The deck is the backbone of a pool robot's upper body and closes the dirt tray below. Millimetres; x across, y along, z from the pool floor; positions repeat in four quarters.

Tray: rim at z 57, outline through (148, 0), (133, 116), (93, 157), (0, 174), wall 2.8. Filter top: z 50, to be sealed 1.3 to 2.9 inside its edge, which runs 8.55 inside the tray's outline and is notched 2.85 outside four wheel wells: 46 wide from y ±126 outward, 48 wide from x ±106 outward. Finger pockets, 49 wide, stand inside the rim at both sides, up to z 56.3. A tray rib at y −162 must block wrong fitting.

Screwed on from below: shell at (122, 70), (94, 127), z 86; cover at (72, 88), z 108; pod at (70.5, 16), z 59.5. From above: pumps at (55.5, 70), (40, 93), z 98.5; latches at (139, 16), z 77.

Pump inlets: 92.5 × 20.5 at y ±73, z 59.5; no 12 mm rod may pass. Lifting puts up to 65 N on one rear cover screw. The top must drain. 50,000 a year.

So many seats at different heights suit one moulding. ASA stands sun and pool water, and the floor is 2.5 mm thick.

Shell and cover stand on hollow towers, 11 mm across at the top with 2 mm walls. Their screws go up inside, so none shows from above. At 65 N a tower's 57 mm² carries about 1.1 MPa. The pump seats are similar towers with screw bosses on top.

Below, a lip enters the tray, cut away at the finger pockets. An unbroken rib, 1.6 mm wide at its edge, follows the filter's rim and seals it. Sixteen wedges between lip and rib lead the deck into the tray from 3.7 mm aside. A rib at y = 162 meets the tray's own rib if the tray is turned round.

Bars 2 mm wide on a 9 mm pitch cross each inlet; the widest gap, at the ends, is 9.3 mm. Four scuppers in the side wall drain the top.

CAD program (CadQuery, mm):

```python
"""Deck."""

import math
import cadquery as cq

WALL = 2.5
DRAFT = 1
PILOT_D, PILOT_DEPTH, CLEAR_D, BOSS_D, TOWER_D = 2.3, 8.5, 3.4, 6.4, 11
SEAM_Z = 57  # deck on tray
SEAM = [(148, 0), (147.9, 32), (147.5, 62), (144.5, 91), (133, 116), (114, 139), (93, 157), (75, 167), (56, 171), (29, 173), (0, 174)]
EDGE = [(162, 0, 80), (161, 36, 80), (158, 70, 81), (148, 99, 83), (131, 124, 85), (112, 144, 87), (94, 158, 86), (77, 167, 79), (58, 171, 69), (29, 172.5, 66), (0, 173, 66)]
DECK_SEAM = 6
LINE_W = 0.8
LINE_DEPTH = 0.3
DECK_Z = SEAM_Z + WALL
SHELL_SCREWS, SHELL_TOWER_Z = [(122, 70), (94, 127)], 86
COVER_SCREWS, COVER_TOWER_Z = [(72, 88)], 108
SCUPPER_Y, SCUPPER_L = 40, 24
LATCH_Z = 77
LATCH_W = 44
LATCH_SCREW = (139, 16)
GUIDES, GUIDE_INSET = (3, 8, 12, 17), 6.5  # wedges under the lip lead the deck into the tray from 3.7 aside
GRILLE_PITCH, GRILLE_BARS = 9, 9  # keep fingers out of the pumps while the tray is off
AXIS_Z = 101  # motors, impellers, outlets
PUMP_WALL = 2
PUMP_FLANGE = 2.5
CHAMBER_W = 98
CHAMBER_BACK = 60
CHAMBER_FRONT = 86
PUMP_SCREWS = [(55.5, 70), (40, 93)]
POD_FEET = [(70.5, 16)]
WRONG_WAY_Y = 162  # a rib on the deck's rear and one on the tray's front meet if the tray is put on the wrong way round
WELL_Z, WELL_ROOF, END_WELL, SIDE_WELL = 45, 2.5, (46, 126), (48, 106)  # wells: width, inner wall
SCREEN_Z = 41
SCREEN_INSET = 8.55
FRAME_H = 4.5
EYE = (40, 29)
SEAL_RIB = (1.3, 2.9)  # from the frame's edge: the deck's unbroken rib bears here, and suction draws the screens tighter onto it
SCREEN_TOP = SCREEN_Z + 2 * FRAME_H


def corners(*spots):
    """Each spot in all four quarters."""
    return list(dict.fromkeys((sx * x, sy * y) for x, y in spots for sx in (1, -1) for sy in (1, -1)))


def around(quarter):
    """The points of a whole ring from those of its quarter."""
    quarter = [cq.Vector(p) for p in quarter]
    half = quarter + [cq.Vector(-p.x, p.y, p.z) for p in quarter[-2::-1]]
    return half + [cq.Vector(p.x, -p.y, p.z) for p in half[-2:0:-1]]


def closed_curve(quarter):
    points = around(quarter)
    return cq.Edge.makeSpline(points, periodic=True, parameters=[k / len(points) for k in range(len(points) + 1)])._geomAdaptor()


def spans(quarter):
    """A smooth closed line through a ring's points, as one edge from each point to the next."""
    curve, count = closed_curve(quarter), 4 * (len(quarter) - 1)
    stations = [[k / count, (k + 1) / count] for k in range(count)]
    return [cq.Edge.makeSpline([cq.Vector(curve.Value(t)) for t in ts], [cq.Vector(curve.DN(t, 1)) for t in ts], parameters=ts, scale=False) for ts in stations]


def finer(quarter, times=6):
    """The same ring through more points."""
    curve, count = closed_curve(quarter), (len(quarter) - 1) * times
    return [cq.Vector(curve.Value(k / count / 4)) for k in range(count + 1)]


def headings(quarter):
    """The way that a ring runs at each of its points."""
    points = around(quarter)
    return [(points[k + 1] - points[k - 1]) * 8 - (points[k + 2] - points[k - 2]) for k in range(len(quarter))]


def moved(quarter, out=0.0, z=None):
    """A ring moved outward, or laid at the height z; each is one size, or one for each point."""
    each = lambda v: v if isinstance(v, list) else [v] * len(quarter)
    return [cq.Vector(p.x, p.y, p.z if h is None else h) + cq.Vector(t.y, -t.x, 0).normalized() * o
            for p, t, o, h in zip(map(cq.Vector, quarter), headings(quarter), each(out), each(z))]


def lofted(*rings):
    """A solid drawn straight from ring to ring; the first and the last are level."""
    lines = [spans(ring) for ring in rings]
    caps = [cq.Face.makeFromWires(cq.Wire.assembleEdges(line)) for line in (lines[0], lines[-1])]
    sides = [cq.Face.makeRuledSurface(a, b) for line, after in zip(lines, lines[1:]) for a, b in zip(line, after)]
    return cq.Solid.makeSolid(cq.Shell.makeShell(caps + sides))


def post(x, y, z0, z1, d, draft=DRAFT):
    """A round boss or core pin, d across at z0."""
    base, way, high = cq.Vector(x, y, z0), cq.Vector(0, 0, math.copysign(1, z1 - z0)), abs(z1 - z0)
    if not draft:
        return cq.Solid.makeCylinder(d / 2, high, base, way)
    return cq.Solid.makeCone(d / 2, d / 2 - high * math.tan(math.radians(draft)), high, base, way)


def turned(profile):
    """A solid revolved about z from its (r, z) corners."""
    return cq.Workplane("XZ").polyline(profile).close().revolve(360, (0, 0, 0), (0, 1, 0)).val()


def pilot(x, y, z0, z1):
    """The cored hole of a thread-forming screw that enters at z0, with its lead-in."""
    way, r = math.copysign(1, z1 - z0), PILOT_D / 2
    profile = [(0, z0), (r + 0.4, z0), (r, z0 + 0.5 * way), (r - abs(z1 - z0) / 110, z1), (0, z1)]
    return turned(profile).moved(cq.Location((x, y, 0)))


def pad(x, y, z0, z1, w, l, r=0.0, draft=DRAFT):
    """A block, rib or pocket, w by l at z0, with corners of radius r."""
    ends = []
    for z, less in ((z0, 0), (z1, abs(z1 - z0) * math.tan(math.radians(draft)))):
        dx, dy = w / 2 - less, l / 2 - less
        end = cq.Wire.makePolygon([cq.Vector(x + sx * dx, y + sy * dy, z) for sx, sy in ((-1, -1), (1, -1), (1, 1), (-1, 1))], close=True)
        ends.append(end.fillet2D(r - less, end.Vertices()) if r else end)
    return cq.Solid.makeLoft(ends, True)


def group(solids):
    """Solids to add or cut together."""
    return cq.Workplane().newObject(list(solids))


ENDS = [cq.Location(), cq.Location((0, 0, 0), (0, 0, 1), 180)]  # rear, then front; right, then left


def twice(*solids):
    return [solid.moved(end) for end in ENDS for solid in solids]


def quarters(solid):
    return twice(solid, solid.mirror("XZ"))


def wells(grow, z0, z1):
    """The four wheel wells, open downward and outward."""
    shrink = 2 * (z0 - WELL_Z) * math.tan(math.radians(DRAFT)) - 2 * grow
    return twice(pad(0, END_WELL[1] + 40, z0, z1, END_WELL[0] - shrink, 80 - shrink, 6 + grow), pad(SIDE_WELL[1] + 40, 0, z0, z1, 80 - shrink, SIDE_WELL[0] - shrink, 6 + grow))


def tower(x, y, top, floor):
    """A hollow post on the deck, and its core; floor is what stays solid at its top."""
    lean = 2 * math.tan(math.radians(DRAFT))
    return post(x, y, DECK_Z - 1, top, TOWER_D + (top - DECK_Z) * lean), post(x, y, SEAM_Z - 1, top - floor, TOWER_D - 4 + (top - DECK_Z) * lean)


def chamber(z, wall=0.0):
    """Plan of a pump's inlet chamber at a height: width, length, corner radius."""
    less = 2 * (wall + abs(AXIS_Z - z) * math.tan(math.radians(DRAFT)))
    return CHAMBER_W - less, CHAMBER_FRONT - CHAMBER_BACK - less, 6 - less / 2


CHAMBER_Y = (CHAMBER_BACK + CHAMBER_FRONT) / 2
PUMP_SEAT_Z = AXIS_Z - PUMP_FLANGE


def deck_guides():
    """Wedges from the lip's edge down to the sealing rib."""
    line, inner, tip = finer(SEAM, 2), -SCREEN_INSET - sum(SEAL_RIB) / 2, SCREEN_TOP + 0.5
    side = [(-4.4, SEAM_Z + 1), (-4.4, SEAM_Z - 4), (-GUIDE_INSET, tip), (inner, tip), (inner, SEAM_Z + 1)]
    wedge = cq.Workplane("XZ").polyline(side).close().extrude(2, both=True).intersect(group([pad(-7, 0, SEAM_Z + 1, SCREEN_TOP, 12, 1.7)])).val()
    ways = headings(line)
    return [copy for k in GUIDES for copy in quarters(wedge.moved(cq.Location(line[k], cq.Vector(0, 0, 1), math.degrees(math.atan2(-ways[k].x, ways[k].y)))))]


def screen_line(inset, z):
    """A ring so far inside the tray's wall at the screens' seat."""
    return moved(SEAM, -SCREEN_INSET - inset, z=z)


def screen_area(inset, z0, z1, lean):
    """The screens' outline, notched round the wheel wells."""
    lean *= z1 - z0
    notches = wells(WELL_ROOF + 0.35 + inset, z0 - 1, z1 + 1)
    if lean > 0:
        notches = [well.mirror("XY").moved(cq.Location((0, 0, z0 + z1))) for well in notches]
    return lofted(screen_line(inset, z0), screen_line(inset + lean, z1)).cut(*notches)


rim = [e[2] - 4.1 for e in EDGE]
lean = [-0.33 - (z - DECK_Z) / 16 for z in rim]
rings = [moved(SEAM, [o - WALL for o in lean], z=DECK_Z), moved(SEAM, [o - 2 for o in lean], z=rim), moved(SEAM, lean, z=rim), moved(SEAM, -0.33, z=DECK_Z), moved(SEAM, -0.3, z=SEAM_Z),
         moved(SEAM, -3.2, z=SEAM_Z), moved(SEAM, -4.2, z=SEAM_Z - 4), moved(SEAM, -5.4, z=SEAM_Z - 4), moved(SEAM, -5.6, z=SEAM_Z)]  # wall, seam, and the lip that enters the tray
sleeves = [tower(x, y, z + 1.2, WALL + 1.2) for spots, z in ((SHELL_SCREWS, SHELL_TOWER_Z), (COVER_SCREWS, COVER_TOWER_Z)) for x, y in corners(*spots)]
stands = [tower(x, y, PUMP_SEAT_Z - PILOT_DEPTH - 1, 2) for x, y in corners(*PUMP_SCREWS)]
foot, top = (moved(wall, LINE_W / 2 - LINE_DEPTH + 0.1)[DECK_SEAM] for wall in (rings[3], rings[2]))
taper = math.tan(math.radians(DRAFT))

deck = cq.Workplane(obj=lofted(*rings))
deck = deck.cut(group(quarters(cq.Solid.makeCylinder(LINE_W / 2 + 0.1, (top - foot).Length, foot + (top - foot) * 0.02, top - foot))))  # seams
deck = deck.cut(group(pad(x, 0, SEAM_Z, SEAM_Z - 5, 20, LATCH_W + 2 * WELL_ROOF + 2, draft=-DRAFT) for x in (-SEAM[0][0], SEAM[0][0])))  # the lip clears the finger pockets
deck = deck.union(group([screen_area(SEAL_RIB[0], SCREEN_TOP, SEAM_Z + 1, -taper).cut(screen_area(SEAL_RIB[1], SCREEN_TOP - 1, SEAM_Z + 2, taper))]))  # seals on the fine screen's rim, right round
deck = deck.union(group(deck_guides()))
deck = deck.cut(group(pad(x, y, 100, DECK_Z + 0.4, 24, SCUPPER_L, draft=3) for x, y in corners((SEAM[1][0], SCUPPER_Y))))  # the upper body drains here
deck = deck.union(group(outside for outside, core in sleeves + stands))
deck = deck.union(group(post(x, y, PUMP_SEAT_Z, PUMP_SEAT_Z - PILOT_DEPTH - 2, BOSS_D, -DRAFT) for x, y in corners(*PUMP_SCREWS)))
deck = deck.union(group(post(x, y, LATCH_Z, DECK_Z - 1, BOSS_D, -DRAFT) for x, y in corners(LATCH_SCREW)))

# kerbs that place each pump's foot, and ribs
deck = deck.union(group(twice(*(pad(x, CHAMBER_FRONT + 0.4, DECK_Z - 1, DECK_Z + 2.5, 20, 1.6) for x in (-20, 20)))))
deck = deck.union(group(twice(*(pad(x, 112, DECK_Z - 1, DECK_Z + 6, 1.6, 40, draft=0.7) for x in (-60, -22, 22, 60)))))
deck = deck.union(group(twice(*(pad(106, y, DECK_Z - 1, DECK_Z + 6, 52, 1.6, draft=0.7) for y in (-56, -22, 22, 56)))))

deck = deck.union(group(pad(x, y, SEAM_Z + 1, SCREEN_TOP + 0.3, 12, 1.8) for x, y in corners((EYE[0], 0), (0, EYE[1]), (0, 105))))  # back the screens' eye and spokes against the suction
deck = deck.union(group([pad(0, WRONG_WAY_Y, SEAM_Z + 1, WELL_Z + WELL_ROOF + 2, 1.8, 8)]))
deck = deck.cut(group(core for outside, core in sleeves + stands))
for spots, z in ((SHELL_SCREWS, SHELL_TOWER_Z), (COVER_SCREWS, COVER_TOWER_Z)):
    seat = turned([(0, -3), (CLEAR_D / 2, -3), (CLEAR_D / 2, 0), (BOSS_D / 2 + 0.3, 0), (BOSS_D / 2 + 0.8, 1.3), (0, 1.3)])
    deck = deck.cut(group(seat.moved(cq.Location((x, y, z))) for x, y in corners(*spots)))
deck = deck.cut(group(pilot(x, y, PUMP_SEAT_Z, PUMP_SEAT_Z - PILOT_DEPTH - 0.6) for x, y in corners(*PUMP_SCREWS)))
deck = deck.cut(group(pilot(x, y, LATCH_Z, DECK_Z + 1) for x, y in corners(LATCH_SCREW)))
deck = deck.cut(group(post(x, y, SEAM_Z, DECK_Z, CLEAR_D + 0.2, 0) for x, y in corners(*POD_FEET)))
deck = deck.cut(group([post(0, 0, DECK_Z, DECK_Z - 0.8, 10, 30)]))  # clears the scar of the pod's sprue
bars = [pad((k - GRILLE_BARS // 2) * GRILLE_PITCH, CHAMBER_Y, SEAM_Z, DECK_Z, 2, 30) for k in range(GRILLE_BARS)]
deck = deck.cut(group(twice(*pad(0, CHAMBER_Y, DECK_Z, SEAM_Z, *chamber(DECK_Z, PUMP_WALL)).cut(*bars).Solids())))

result = deck
```
